A motor driver chip that a beginner may burn out has to be replaceable without a soldering iron, so it plugs into this insulating body on a hand-soldered circuit board. The chip has 16 legs in two rows 7.62 mm apart, at 2.54 mm pitch, and a notch that marks pin 1; each leg enters a spring contact 1.2 x 1.5 mm in plan, whose 0.6 mm round tail goes down through the board. The chip warms by about 25 K at worst, it is pushed in and levered out by hand, and 500 are needed a year.

Soldering heat reaches the body through sixteen tails, and the contacts must keep their places while it does. PBT keeps its shape near a soldering iron and moulds accurately in thin walls.

The body is 20.32 mm long, exactly eight pitches, 10 mm wide and 4.2 mm high. Each contact sits in a 1.5 mm square pocket on a 1 mm floor, and a 0.6 mm hole lets only its tail through. About 1 mm of plastic separates neighbouring pockets.

A window 3.6 mm wide runs through the middle, and a 4.6 mm groove, 1.4 mm deep, leaves room under the chip for a lever. A half-round notch in one end repeats the chip's own mark, so a replacement goes in the right way round.

The model, in CadQuery:

```python
"""Bridge socket."""

import cadquery as cq

GRID = 2.54
DIP_ROWS = 7.62
BRIDGE_PINS = 16
SOCKET_W = 10
SOCKET_H = 4.2


def row(count, pitch):
    return [(k - (count - 1) / 2) * pitch for k in range(count)]


def dip_pins(pins):
    """Pin 1 first; the notch is toward -y."""
    ys = row(pins // 2, GRID)
    return [(DIP_ROWS / 2, y) for y in ys] + [(-DIP_ROWS / 2, y) for y in reversed(ys)]


pins = BRIDGE_PINS

length = pins / 2 * GRID
socket = (
    cq.Workplane("XY")
    .box(SOCKET_W, length, SOCKET_H, centered=(True, True, False))
    .faces(">Z").workplane()
    .rect(4.6, length).cutBlind(-1.4)
    .faces(">Z").workplane()
    .rect(3.6, length - 5).cutThruAll()
    .faces(">Z").workplane()
    .pushPoints([(0, -length / 2)]).circle(3.2 / 2).cutThruAll()  # marks pin 1
    .faces(">Z").workplane()
    .pushPoints(dip_pins(pins)).rect(1.5, 1.5).cutBlind(1 - SOCKET_H)
    .faces(">Z").workplane()
    .pushPoints(dip_pins(pins)).circle(0.6 / 2).cutThruAll()
)

result = socket
```
